- Carries a small camera between its tilt motor and a pivot, and is itself turned by a roll motor behind.
- Datum: where the axes cross; x along tilt, y rearward along roll.
- Camera: about 70 g, 54.4 mm over its side bosses. Its rear edges swing at a radius of 24.8 mm.
- Tilt motor: 21 mm across, its fixed face at x 28, three M2 screws on a 13 mm circle.
- Pivot at −x: a 4 g6 pin, 16 mm long, runs in a bearing in the camera and must be removable.
- Roll motor: 21 mm across, its turning face at y 34, the same screws.
- Travel: roll ±30°, tilt −25° to 90°, with hard stops just beyond.
- Roll stop: the arm behind starts at y 40. Its lug, 3 mm long and 24° wide, points forward below the roll axis, 11.4 to 13.4 mm from it.
- Tilt stop: the camera's −x boss has a notch for a lug 24° wide. It lies from 8.4 mm off the tilt axis outward, is cut in to x −24.4, and runs from 37° above the rear, round underneath, to 112° below the rear.
- Covers: three caps, 22 mm across and 1.5 mm thick, and a strip in the lead channel, all on adhesive film.
- Leads of 1 mm, plugs already on, go from the roll motor's hollow shaft to the tilt motor's.
- Peak torque 0.015 N m; 100 a year.

Loads are tiny, but motor pockets, lead paths and stops meet in one small U. PA12 powder printing makes it in one piece, which is then painted.

The arms' inner faces stand at x ±28, 0.8 mm off the camera's bosses. The roll hub starts at y 25.5 and clears the camera's rear edges by 0.7 mm. Each motor is screwed to a 2.5 mm wall, with a chamber behind it for screw heads and leads. The roll motor's turning half sits in a 21.2 mm pilot.

The leads can't be threaded with their plugs on, so a 3.5 mm channel runs from chamber to chamber and is open below. They are laid in from there. It keeps about 1.5 mm of wall to the roll motor's pocket.

The pivot hole is printed at 3.6 mm and reamed to 3.97 mm after painting. A 3.9 mm hole would be too tight for a removable pin. The pin would be 0.09 mm larger and sits 8 mm deep: with PA12 at 1700 MPa that gives about 27 MPa of pressure, and at a friction of 0.2 over 500 N to move it, too much for pliers on the 3.2 mm that stands proud. At 3.97 mm the pin presses in and out with about 130 N. Its end stands in a chamber, where pliers can pull it once the cap is off. A 3 mm lug stops tilt at −30° and 95°, and a notch stops roll at ±32°.

The model, in FreeCAD:

```python
"""Gimbal yoke."""

import math
import FreeCAD as App
import Part
from FreeCAD import Vector

clear = {2: 2.4, 3: 3.4, 4: 4.5, 5: 5.5}  # clearance holes
drum_d = 27
hub_d = 30
yoke_h = 20
yoke_back = 39.5
yoke_inner = 28
yoke_outer = 42
hub_y, roll_drum_y = (25.5, 39.5), (40, 55)  # behind the tilt axis
torquer_d, torquer_h, torquer_pcd, web = 21, 12, 13, 2.5  # gimbal motors and the walls that they stand on
roll_motor_y = 34
torquer_pilot, pilot_depth, torquer_relief = 21.2, 3, 22.6  # a close seat for the half that is screwed in, and room round the other
cap_d = 22
cap_t = 1.5
channel_d = 3.5
channel_bend = 5
lead_hole = 4.4
drum_seam = 9
seam_groove = (0.6, 0.4)
roll_stop = 32
lug_angle, lug_h, tilt_lug_at = 24, 3, -70  # the tilt lug stands so many degrees round from the rear
pivot_hole = 3.97  # printed at 3.6 and reamed after painting, so that the 4 g6 pin can be pulled


def frame(origin, way, across=(0, 0, 1)):
    """A place whose z axis points along way."""
    way, across = Vector(*way), Vector(*across)
    return App.Placement(Vector(*origin), App.Rotation(across, way.cross(across), way))


def rise(z):
    return App.Placement(Vector(0, 0, z), App.Rotation())


def turn(angle):
    return App.Placement(Vector(), App.Rotation(Vector(0, 0, 1), angle))


def circle_of(diameter, count, start=0):
    out = App.Placement(Vector(diameter / 2, 0, 0), App.Rotation())
    return [turn(start + 360 * k / count) * out for k in range(count)]


def placed(shape, place):
    return shape.transformed(place.toMatrix())


def rods(places, diameter, length):
    """Cylinders that reach from each place along its -z: bosses, or the tools for holes."""
    rod = Part.makeCylinder(diameter / 2, length, Vector(0, 0, -length))
    return [placed(rod, place) for place in places]


def band(points, width):
    """The strip of that width along a channel's middle line."""
    def left(way):
        return Vector(-way.y, way.x, 0).normalize()

    def side(p):
        edges = []
        for i in range(0, len(p) - 1, 3):
            edges.append(Part.LineSegment(p[i], p[i + 1]).toShape())
            if i + 3 < len(p):
                edges.append(Part.Arc(p[i + 1], p[i + 2], p[i + 3]).toShape())
        return edges

    points = [Vector(*p) for p in points]
    # points along the middle line, each with its normal: the ends, and three for every bend
    stations = [(points[0], left(points[1] - points[0]))]
    for a, corner, b in zip(points, points[1:], points[2:]):
        u, v = (corner - a).normalize(), (b - corner).normalize()
        half = u.getAngle(v) / 2
        reach = channel_bend * math.tan(half)
        middle = corner + (v - u).normalize() * (channel_bend / math.cos(half) - channel_bend)
        stations += [(corner - u * reach, left(u)), (middle, left(u + v)), (corner + v * reach, left(v))]
    stations.append((points[-1], left(points[-1] - points[-2])))

    one = [p + n * (width / 2) for p, n in stations]
    other = [p - n * (width / 2) for p, n in stations]
    edges = side(one) + [Part.LineSegment(one[-1], other[-1]).toShape()]
    edges += side(other[::-1]) + [Part.LineSegment(other[0], one[0]).toShape()]
    return Part.Face(Part.Wire(edges))


def sector(inner, outer, height, start, end):
    """Part of a ring that stands on z = 0, between two angles from +x."""
    wedge = Part.makeCylinder(outer, height, Vector(), Vector(0, 0, 1), end - start)
    return placed(wedge.cut(Part.makeCylinder(inner, height)), turn(start))


TORQUER_HOLES = circle_of(torquer_pcd, 3)
ROLL_BELL_FACE = frame((0, roll_motor_y, 0), (0, -1, 0)) * turn(-30)
TILT_TORQUER = frame((yoke_inner, 0, 0), (-1, 0, 0), (0, -1, 0))
HUB_CAP = frame((0, hub_y[0], 0), (0, -1, 0))
TILT_CAPS = [frame((s * yoke_outer, 0, 0), (s, 0, 0)) for s in (1, -1)]


def stator_wall(base):
    """The holes through the wall that carries a gimbal motor's base: for screws, and a keyhole that passes the leads and their plugs."""
    keyhole = Part.makeBox(torquer_pcd / 2 + 1.5, 3, web, Vector(-torquer_pcd / 2 - 1.5, -1.5, -web))
    return rods([base], lead_hole, web) + rods([base * hole for hole in TORQUER_HOLES], clear[2], web) + [placed(keyhole, base)]


def motor_pocket(face):
    """The pilot for the half of a gimbal motor that is screwed to face, and the running room beyond it."""
    return rods([face], torquer_pilot, pilot_depth) + rods([face * rise(-pilot_depth)], torquer_relief, torquer_h - pilot_depth)


def bell_wall(face):
    """The pocket for a gimbal motor's bell, and the holes through the wall that it is screwed to."""
    wall = face * rise(web)
    return motor_pocket(face) + rods([wall], lead_hole, web) + rods([wall * hole for hole in TORQUER_HOLES], clear[2], web)


def chamber(cap, depth):
    """The room for screw heads and leads under a cap, and the cap's seat."""
    return rods([cap], cap_d - 2, depth) + rods([cap], cap_d + 0.4, cap_t)


def drum(diameter, length, seam_at=None):
    """A motor drum that reaches from z = 0 down, with a rounded end, and a seam round it."""
    part = Part.makeCylinder(diameter / 2, length, Vector(0, 0, -length))
    part = part.makeFillet(1.5, [e for e in part.Edges if e.CenterOfMass.z > -0.01])
    if seam_at:
        width, depth = seam_groove
        groove = Part.makeCylinder(diameter / 2 + 1, width, Vector(0, 0, -seam_at))
        groove = groove.cut(Part.makeCylinder(diameter / 2 - depth, width, Vector(0, 0, -seam_at)))
        part = part.cut(groove)
    return part


YOKE_WAY = [(4, 29.5, 0), (6, 29.5, 0), (22, 33.5, 0), (33.5, 23, 0), (34, 5, 0)]
ROLL_LUG = frame((0, roll_drum_y[0], 0), (0, -1, 0), (0, 0, -1))
TILT_LUG = frame((-yoke_inner, 0, 0), (1, 0, 0), (0, 1, 0)) * turn(tilt_lug_at)
tilt_lug_r = 9


def yoke_body():
    outer, inner = [(yoke_inner + 10, 0), (yoke_inner + 10, 26), (25, yoke_back)], [(21, hub_y[0] + 2), (yoke_inner + 1, 19.5), (yoke_inner + 1, 0)]
    half = inner + outer
    outline = half + [(-x, y) for x, y in reversed(half)]
    corners = [Vector(x, y, -yoke_h / 2) for x, y in outline]
    yoke = Part.Face(Part.makePolygon(corners + corners[:1])).extrude(Vector(0, 0, yoke_h))
    yoke = yoke.makeChamfer(1.2, [e for e in yoke.Edges if abs(e.CenterOfMass.z) > yoke_h / 2 - 0.01])
    drums = [placed(drum(hub_d, hub_y[1] - hub_y[0]), HUB_CAP)]
    drums += [placed(drum(drum_d, yoke_outer - yoke_inner, drum_seam), cap) for cap in TILT_CAPS]
    # the tilt lug, and the notch that the arm's roll lug runs in
    lug = placed(sector(tilt_lug_r, drum_d / 2, lug_h, -lug_angle / 2, lug_angle / 2), TILT_LUG)
    notch = placed(sector(torquer_d / 2, hub_d, lug_h + 0.5, -roll_stop - lug_angle / 2, roll_stop + lug_angle / 2), ROLL_LUG)
    yoke = yoke.multiFuse(drums + [lug]).removeSplitter()
    yoke = yoke.cut(notch)
    yoke = yoke.cut(bell_wall(ROLL_BELL_FACE) + stator_wall(TILT_TORQUER))
    yoke = yoke.cut(chamber(HUB_CAP, roll_motor_y - web - hub_y[0]) + chamber(TILT_CAPS[0], yoke_outer - yoke_inner - web) + chamber(TILT_CAPS[1], 6)
                    + rods([TILT_CAPS[1]], pivot_hole, yoke_outer - yoke_inner))
    return yoke.removeSplitter()


# the yoke's lead channel lies open below, and runs midway between the front face and the roll motor's pocket
channel = band(YOKE_WAY, channel_d).translated(Vector(0, 0, channel_d / 2)).extrude(Vector(0, 0, -hub_d))

result = yoke_body().cut(channel).removeSplitter()
Part.show(result)
```
